A small camshaft lies in two open half-round saddles, and each needs a cover that keeps the shaft down: 800 a year for 400 display engines. The saddle's tower has a joint face 6 mm along the shaft and 15 mm across it, level with the shaft's axis. Two M2 threads, 4.5 mm deep, stand 5.2 mm either side of that axis. The journal is 5.9 mm in diameter and turns at 25 rpm; collars on the shaft run 0.4 mm from the tower's side. Valve springs and the pull on an overhung belt pulley lift the shaft with up to 15 N at one saddle. The screws are M2 x 6 with 3.8 mm heads.

With at most 15 N to hold, the screws decide the shape, not the load. The cap is milled from 6061, 6 mm thick and 15 mm wide to match the tower, so it stays clear of the collars.

Its half bore has a 3 mm radius for the 5.9 mm journal. Cap and tower are machined separately, and the 0.1 mm of play absorbs their small mismatch. The cap is 5.5 mm high, which leaves 2.5 mm of metal over the shaft.

The screw heads sit in seats cut down to 2.5 mm above the joint, so an M2 x 6 screw gets 3.5 mm of thread and does not reach the bottom. The seats are 4.2 mm wide and open to the sides, so the cutter can enter from the edge. The 2.2 mm holes leave 1.1 mm of wall to the bore.

The model, in OpenSCAD:

```openscad
// Cam cap.

$fn = 96;

SIDES = [-1, 1];
CLEAR = 2.2; // for M2
TOWER_W = 6;
TOWER_Y = 7.5;
CAP_BOLT = 5.2;
CAP_T = 2.5;
CAP_H = 5.5;
CAP_R = 5;
eps = 0.01;

// Places an (x, z) profile at y; it extrudes toward -y.
module top_view(y) {
    translate([0, y, 0])
        rotate([90, 0, 0])
            children();
}

module cap_profile() {
    step = 360 / $fn;
    difference() {
        polygon(concat(
            [[-TOWER_Y, 0], [TOWER_Y, 0]],
            [for (a = [0 : step : 90])
                [TOWER_Y - CAP_R + CAP_R * cos(a), CAP_H - CAP_R + CAP_R * sin(a)]],
            [for (a = [90 : step : 180])
                [-TOWER_Y + CAP_R + CAP_R * cos(a), CAP_H - CAP_R + CAP_R * sin(a)]]
        ));
        circle(r = 3);
    }
}

module cap() {
    linear_extrude(TOWER_W, center = true)
        cap_profile();
}

// seats for the screws' heads
module seats() {
    top_view(CAP_H + eps)
        linear_extrude(CAP_H - CAP_T + eps)
            for (s = SIDES)
                hull()
                    for (x = [CAP_BOLT, 9])
                        translate([s * x, 0])
                            circle(d = 4.2);
}

module holes() {
    top_view(CAP_T + eps)
        linear_extrude(CAP_T + 2 * eps)
            for (s = SIDES)
                translate([s * CAP_BOLT, 0])
                    circle(d = CLEAR);
}

difference() {
    cap();
    seats();
    holes();
}
```
